At four corners, a screw ties a robot's base shell down to a deck beneath it. We need the piece that stands between shell and deck at each screw.

Take the screw's axis at the deck's top face as datum. The shell is 3 mm thick and curves about a level axis 18.5 mm inboard and 60 mm below the datum, with an inside radius of 92 mm. It has a 9 mm hole over the screw. The M4 button-head screw is 7.6 mm across its head, seats 32 mm above the datum, runs down to a nut under the deck and pulls with up to 600 N. The deck reaches 14 mm beyond the axis on its nearest sides.

The top is in plain sight and gets wet. 600 a year.

The screw must not squeeze the shell, so the boss carries its head. A post of 20 mm diameter stands on the deck, inside the 14 mm that the deck offers. Its top is cut to a radius of 91.9 mm, which leaves 0.1 mm for adhesive under the shell.

From there an 8.4 mm spigot rises into the 9 mm hole, with 0.3 mm of play all round, and ends at 32 mm. The head bears on it: π/4 × (7.6² − 5²) = 26 mm², so 600 N gives 23 MPa, about half of what PA12 stands. The 5 mm bore clears the screw.

Curved top, spigot and bore come out of the powder printer in one piece, and 600 a year don't justify a mould. The boss is painted, because its spigot shows in the shell's hole.

The model, in CadQuery:

```python
"""Cover boss. Bonded under a base cover's end, it stands on the middle deck; its spigot fills the cover's hole and takes the screw's head. x runs outward."""

import math
import cadquery as cq

WALL = 3
BOND = 0.2
FIT = 0.3
BASE_L = 516
BASE_Z0 = 56
BASE_TOP = 178
BASE_NOSE = 95
BASE_DRAFT = 3
COVER_SCREW, COVER_SEAT, COVER_HOLE = (180, 169), 175, 9  # on top of the base: x and y, z under the head, hole
MID_Z = 140
MID_T = 3
MID_TOP = MID_Z + MID_T


def cos(degrees):
    return math.cos(math.radians(degrees))


def tan(degrees):
    return math.tan(math.radians(degrees))


def nose_axis(side):
    """x and z of the axis that the base's nose (-1) or tail (1) is rounded about."""
    z = BASE_TOP - BASE_NOSE
    return side * (BASE_L / 2 - (z - BASE_Z0) * tan(BASE_DRAFT) - BASE_NOSE / cos(BASE_DRAFT)), z


x, z = nose_axis(1)
nose = (
    cq.Workplane("XZ")
    .center(x - COVER_SCREW[0], z - MID_TOP)
    .circle(BASE_NOSE - WALL - BOND / 2)
    .extrude(20, both=True)
)
spigot = cq.Workplane("XY").circle(COVER_HOLE / 2 - FIT).extrude(COVER_SEAT - MID_TOP)
bore = cq.Workplane("XY").circle(5 / 2).extrude(BASE_TOP - MID_TOP)

result = (
    cq.Workplane("XY")
    .circle(20 / 2)
    .extrude(BASE_TOP - MID_TOP)
    .intersect(nose)
    .union(spigot)
    .cut(bore)
)
```
